Two a year are needed of the part on which a rover's front suspension arm swings. Datum: the middle of the arm, on the pivot's axis.

- The arm has two plates, each 10 mm thick, with their inner faces 42 mm apart and bores of 39 mm. The part must hold them square and at that distance.
- It turns on a 30 mm shaft, on two flanged plastic bushes, one from each end: 34 mm outside, 26 mm long with a 42 x 2 mm flange.
- The bush flanges run between two faces 72 mm apart, with 0.4 mm of float in all.
- Load: 2.7 kN across the axis, up to 68 mm outboard of the datum.
- Motion: about 25° each way, dry, in dust.

One turned tube does three jobs: it carries the bushes, spaces the plates and keeps them square. Separate spacers would leave squareness to the screws.

The length follows from the float: 72 - 2 x 2 - 0.4 = 67.6 mm. The 34 mm bore is cut right through in the first chucking, so both bushes line up. The outer one takes about 5.4 kN: 5400 / (30 x 26) = 6.9 MPa.

Each end is 39.05 mm across, a press fit of 0.05 mm in the plate. Between them the tube grows to 42 mm, and the two shoulders, 42 mm apart, stop the plates. The wall is 2.5 mm under the plates and 4 mm between them. Chamfers of 0.5 mm lead in plates and bushes. At this load 6061-T6 is enough.

CAD program (OpenSCAD, mm):

```openscad
// Arm hub tube.

$fn = 96;

LEAD = 0.5;  // lead-in chamfer
FRONT_GAP = 42;
REAR_GAP = 72;
HUB_TUBE_D = 42;
HUB_TUBE_SEAT = 39;
ARM_BUSH = [30, 34, 26, 42, 2];
END_FLOAT = 0.4;
HUB_TUBE_L = REAR_GAP - 2 * ARM_BUSH[4] - END_FLOAT;

end = HUB_TUBE_L / 2;
seat = HUB_TUBE_SEAT / 2 + 0.025;  // pressed into the plates
bore = ARM_BUSH[1] / 2;

// Half the section of the tube: radius and height.
module section() {
    polygon([
        [bore, -end + LEAD],
        [bore + LEAD, -end],
        [seat - LEAD, -end],
        [seat, -end + LEAD],
        [seat, -FRONT_GAP / 2],
        [HUB_TUBE_D / 2, -FRONT_GAP / 2],
        [HUB_TUBE_D / 2, FRONT_GAP / 2],
        [seat, FRONT_GAP / 2],
        [seat, end - LEAD],
        [seat - LEAD, end],
        [bore + LEAD, end],
        [bore, end - LEAD]
    ]);
}

rotate_extrude() section();
```
